- Clamps a hose connector to a tap's spout by hand, without tools, and comes off the same way.
- Spout: G3/4 male thread. Taking its lower face as zero, full thread runs from 0.7 to 5.2 mm up, and the threaded collar ends at 5.7 mm.
- Connector: a 23.9 mm flange whose underside is 2.2 mm below zero, over a 20.6 mm boss 1.4 mm long. The nut must turn freely round it.
- A 24 mm rubber washer lies between flange and spout.
- Pull: 200 N from the hose, plus about 600 N from water at the test pressure.
- Wet or gloved hands, outdoors.
- 100,000 a year.

Grip for wet hands means ribs, and forging makes them at no extra cost. The nut is hot forged in CW617N as a ribbed cup, then faced, bored, undercut and threaded in one chucking. Its 18 ribs run along the forging's pull with 2 degrees of draft and stand 0.6 mm out from a 29.2 mm ring.

The lip is 1.4 mm thick, the length of the connector's boss, with a 21 mm bore that turns freely on it. The nut is 9.3 mm high, so it covers the spout's thread to the collar's end. That thread gives only about 2.5 full turns, enough for clamping by hand.

An undercut above the lip, 26.5 mm across and 2.15 mm wide, lets the threading tool run out and houses the flange. The wall there is thinnest, about 1.1 mm. Its 93 mm² carries the 800 N at about 9 MPa.

The part in CadQuery (millimetres):

```python
"""Union nut. The origin is the middle of its underside, 3.6 mm below the spout's lower face."""

from math import radians, sin, tan
import cadquery as cq

G34 = 26.441
COLLAR_H = 5.7
UNION_WASHER, UNION_SQUEEZE = (24, 14.6, 1.5), 0.3  # for a G3/4 union
UNION_D, UNION_ROUND, UNION_DRAFT = 29.2, 0.8, 2
RIBS, RIB_D, RIB_W, RIB_L, RIB_FLANK, RIB_RAMP, RIB_BEVEL = 18, 30.4, 3.6, 7, 60, 1, 0.8
LIP_T, LIP_BORE, UNDERCUT_D, UNDERCUT_W = 1.4, 21, 26.5, 2.15
TAIL_FLANGE_T = 1
TAIL_Z = UNION_SQUEEZE - UNION_WASHER[2] - TAIL_FLANGE_T  # from the spout's face
UNION_Z = TAIL_Z - LIP_T
UNION_H = COLLAR_H - UNION_Z


def turned(*outline):
    """A solid of revolution about z, from its outline as (diameter, z)."""
    points = [(d / 2, z) for d, z in outline]
    return cq.Workplane("XZ").polyline(points).close().revolve(360, (0, 0, 0), (0, 1, 0))


def rib_section(inset):
    """The corners of a rib's trapezoid on +x, with its sides moved in by an inset."""
    root, tip = UNION_D / 2 - RIB_RAMP, UNION_D / 2 + RIB_RAMP
    flank = radians(RIB_FLANK)
    half_root = RIB_W / 2 - inset / tan(flank) - inset / sin(flank)
    half_tip = RIB_W / 2 - (tip - inset - root) / tan(flank) - inset / sin(flank)
    return [(root + inset, -half_root), (tip - inset, -half_tip), (tip - inset, half_tip), (root + inset, half_root)]


def union_outside():
    """The ribbed ring as it is forged."""
    taper = 2 * tan(radians(UNION_DRAFT))
    foot = UNION_H - RIB_L
    rib = (
        cq.Workplane("XY", origin=(0, 0, UNION_H))
        .polyline(rib_section(0)).close()
        .workplane(offset=-RIB_L)
        .polyline(rib_section(RIB_L * taper / 2)).close()
        .loft()
        .intersect(turned((0, foot), (UNION_D - RIB_RAMP, foot), (RIB_D - taper * RIB_L, foot + RIB_RAMP), (RIB_D, UNION_H), (0, UNION_H)))
    )
    ring = turned((0, 0), (UNION_D - taper * UNION_H, 0), (UNION_D, UNION_H), (0, UNION_H))
    ring = ring.faces("<Z").edges().fillet(UNION_ROUND)
    for i in range(RIBS):
        ring = ring.union(rib.rotate((0, 0, 0), (0, 0, 1), i * 360 / RIBS))
    return ring


nut = (
    union_outside()
    .cut(turned((0, 0), (LIP_BORE, 0), (LIP_BORE, LIP_T), (UNDERCUT_D, LIP_T), (UNDERCUT_D, LIP_T + UNDERCUT_W), (G34, LIP_T + UNDERCUT_W),  # G3/4
                (G34, UNION_H), (0, UNION_H)))
    .cut(turned((RIB_D - 2 * RIB_BEVEL, UNION_H), (RIB_D + 2 * RIB_BEVEL, UNION_H - 2 * RIB_BEVEL), (RIB_D + 2 * RIB_BEVEL, UNION_H)))
)

result = nut
```
